Needed: the top of a small suction fan's spiral housing, which also carries the motor. Origin on the fan's axis, at the housing's open rim; z up; in mm.

- Housing wall: outer radius 31 at 207° and 32 at 225°, then 33, 34, 35, 36, 37, 40 and 45 at each further 45° anticlockwise, with an outlet that runs on to y = −14.
- Housing bosses, with 1.7 mm pilots, at radius 37.5 (40°), 42.5 (140°) and 34 (235°).
- The impeller's back lies at z = −2.
- The motor's plate sits at z = 16, with three holes at radius 19 (90°, 210°, 330°). Its spinning cup, radius 14, reaches down to z = 3; a 3 mm shaft goes on to the impeller.
- Motor 62 g, 17,000 rpm, peak torque 0.02 N·m; it warms up.
- Little air may leak along the shaft.
- 50,000 a year.

At 17,000 rpm the motor must stay square to the housing, also when warm, so I choose nylon with 30% glass. One moulding serves as both lid and motor mount, so no separate bracket adds its tolerances between impeller and housing.

The plate is 2 mm thick and follows the housing's outer wall, so it rests on the whole rim. Three round lobes reach the screw bosses.

Three posts, 5.2 mm thick at the foot, rise to z = 16 under the motor's holes. At radius 19 they pass the spinning cup with 2.4 mm to spare, and the cup clears the plate by 1 mm. The space between the posts stays open, so air can reach the windings. Peak torque puts only 0.02 / 0.019 = 1 N on the three posts together.

The shaft passes through a 4.4 mm hole. That leaves 0.7 mm all round for tolerance and whirl, and a leak of only 8 mm². The underside is flat, so the mould is simple and the air meets no steps.

CAD program (FreeCAD, mm):

```python
"""Scroll cover."""

import math
import FreeCAD as App
import Part
from FreeCAD import Vector


def polar(radius, angle):
    return Vector(radius * math.cos(math.radians(angle)), radius * math.sin(math.radians(angle)), 0)


THIN = 2.0
DRAFT = 1
SMALL_PILOT, SMALL_CLEAR, SMALL_BOSS = 1.7, 2.5, 4.6  # for 2.2 thread-forming screws
SCROLL_Z = (26.5, 42.5)
VOLUTE = [29, 30, 31, 32, 33, 34, 35, 38, 43]  # inner radius at each eighth of a turn
SCROLL_SCREWS = [polar(37.5, 40), polar(42.5, 140), polar(34, 235)]
FAN_MOTOR_Z, FAN_MOTOR_SCREWS = 58.5, [polar(19, a) for a in (90, 210, 330)]


def rounds(d, places, height):
    """Straight cylinders up from the XY plane."""
    return [Part.makeCylinder(d / 2, height, p) for p in places]


def rise(d, places, z0, z1, draft=DRAFT):
    """Round bodies from height z0 up or down to z1; they narrow on the way by the draft."""
    way = Vector(0, 0, math.copysign(1, z1 - z0))
    height = abs(z1 - z0)
    end = d / 2 - height * math.tan(math.radians(draft))
    return [Part.makeCone(d / 2, end, height, p + Vector(0, 0, z0), way) for p in places]


def pilot(d, places, z0, z1):
    """Holes for thread-forming screws: straight as far as the screw reaches, and drafted beyond."""
    grip = z0 + math.copysign(min(abs(z1 - z0), 3.5 * d), z1 - z0)
    way = Vector(0, 0, math.copysign(1, z1 - z0))
    holes = [Part.makeCylinder(d / 2, abs(grip - z0), p + Vector(0, 0, z0), way) for p in places]
    if abs(z1 - grip) > 0.1:
        holes += rise(d, places, grip, z1, 0.6)
    return holes


def volute(grow):
    """The scroll's plan: a spiral that widens anticlockwise from the tongue to the outlet."""
    spiral = [polar(r + grow, 180 + 45 * k) for k, r in enumerate(VOLUTE)]
    lip = -14
    corner = Vector(spiral[-1].x, lip, 0)
    tongue = polar(VOLUTE[0] + grow, 180 + 27)
    edges = [Part.Arc(*spiral[k:k + 3]).toShape() for k in (2, 4, 6)]
    edges.append(Part.LineSegment(spiral[-1], corner).toShape())
    edges.append(Part.LineSegment(corner, tongue).toShape())
    edges.append(Part.Arc(tongue, *spiral[1:3]).toShape())
    return Part.Face(Part.Wire(edges))


top = FAN_MOTOR_Z - SCROLL_Z[1]

cover = volute(THIN).extrude(Vector(0, 0, THIN))
cover = cover.multiFuse(rounds(SMALL_BOSS + 1.4, SCROLL_SCREWS, THIN)).removeSplitter()
for hole in rounds(SMALL_CLEAR, SCROLL_SCREWS, THIN):
    cover = cover.cut(hole)
cover = cover.cut(Part.makeCylinder(2.2, THIN))

cover = cover.multiFuse(rise(SMALL_BOSS + 0.6, FAN_MOTOR_SCREWS, THIN, top)).removeSplitter()
for hole in pilot(SMALL_PILOT, FAN_MOTOR_SCREWS, top, THIN):
    cover = cover.cut(hole)

result = cover.removeSplitter()
Part.show(result)
```
